Needed: the visible ring round the face of a gift clock, 20,000 a year, bright gold in look but cheap.

Measured forward from the front of the glass pane on which the clock sits:
- It covers the pane's 78 hole.
- The lens, 80 across and 2 thick, lies from 5.5 to 7.5 on a rim of the housing. The ring holds it there without rattle.
- The housing's flange is 86.6 across and ends 3 in front of the pane. The rear of its edge slopes at 45 degrees, from radius 42.6 at 1.65 to radius 43.3 at 2.35.
- At least 65 mm of dial must show.
- The ring must not press on the glass.
- No tool marks or fixings in sight; it is fitted once, from the front.
- Outside diameter up to 100.

Turned brass would cost too much, so this is ABS, moulded, metallised and lacquered gold.

The ring is 90 across and stands 8.5 proud of the pane, with a 76 opening. Its 1 mm lip laps the lens by 2 all round. The skirt stops 0.2 short of the pane, so the lip bears on the lens and the ring never touches the glass.

Three lugs inside the skirt, each 16 degrees long and 0.7 deep, snap behind the flange and catch by 0.5. Their backs slope at 45 degrees like the flange's edge and overlap it by 0.15, so they keep pulling the lip down. The same slope lets the ring spring off the mould's core: 1.4 on 87 is 1.6% of stretch, and no slides are needed.

The skirt is 1.5 thick, with a rounded shoulder and a small step up to the 82 mm face.

CAD program (CadQuery, mm):

```python
"""Bezel. Its skirt stands just clear of the pane, so that its lip bears on the lens."""

import math
import cadquery as cq

WALL = 1.5
DRAFT = 1
PLAY = 0.2
SLOPE = math.tan(math.radians(DRAFT))
BEZEL_D, BEZEL_FACE_D, BEZEL_OPENING = 90, 82, 76
BEZEL_H, BEZEL_SKIRT, BEZEL_LIP, BEZEL_STEP = 8.5, 5.5, 1, 0.5
LUGS = 3
LUG_ARC = 16
LUG_DEEP = 0.7
LUG_Z = 2
LUG_LAND = 0.3
LUG_R = BEZEL_D / 2 - WALL - LUG_DEEP
LENS_D, LENS_T = 80, 2
LENS_Z = BEZEL_H - BEZEL_LIP - LENS_T

outer, inner, face, seat = BEZEL_D / 2, BEZEL_D / 2 - WALL, BEZEL_FACE_D / 2, LENS_D / 2 + PLAY
lean = SLOPE * BEZEL_SKIRT
profile = (
    cq.Sketch()
    .polygon([(outer, PLAY), (outer - lean, BEZEL_SKIRT), (face, BEZEL_H - BEZEL_STEP), (face, BEZEL_H),
              (BEZEL_OPENING / 2, BEZEL_H), (BEZEL_OPENING / 2, BEZEL_H - BEZEL_LIP), (seat, BEZEL_H - BEZEL_LIP),
              (seat, LENS_Z + LENS_T / 2), (inner - lean, BEZEL_SKIRT - BEZEL_LIP), (inner, PLAY), (outer, PLAY)])
    .vertices(cq.selectors.BoxSelector((0, BEZEL_SKIRT - BEZEL_LIP - 0.1, -1), (outer, BEZEL_SKIRT + 0.1, 1)))
    .fillet(BEZEL_LIP)
)
bezel = cq.Workplane("XZ").placeSketch(profile).revolve(360, (0, 0, 0), (0, 1, 0))

lug = (
    cq.Workplane("XZ")
    .polyline([(inner, PLAY), (inner, LUG_Z + LUG_DEEP), (LUG_R, LUG_Z), (LUG_R, LUG_Z - LUG_LAND)])
    .close()
    .revolve(LUG_ARC, (0, 0, 0), (0, 1, 0))
)
for k in range(LUGS):
    bezel = bezel.union(lug.rotate((0, 0, 0), (0, 0, 1), 360 * k / LUGS))

result = bezel
```
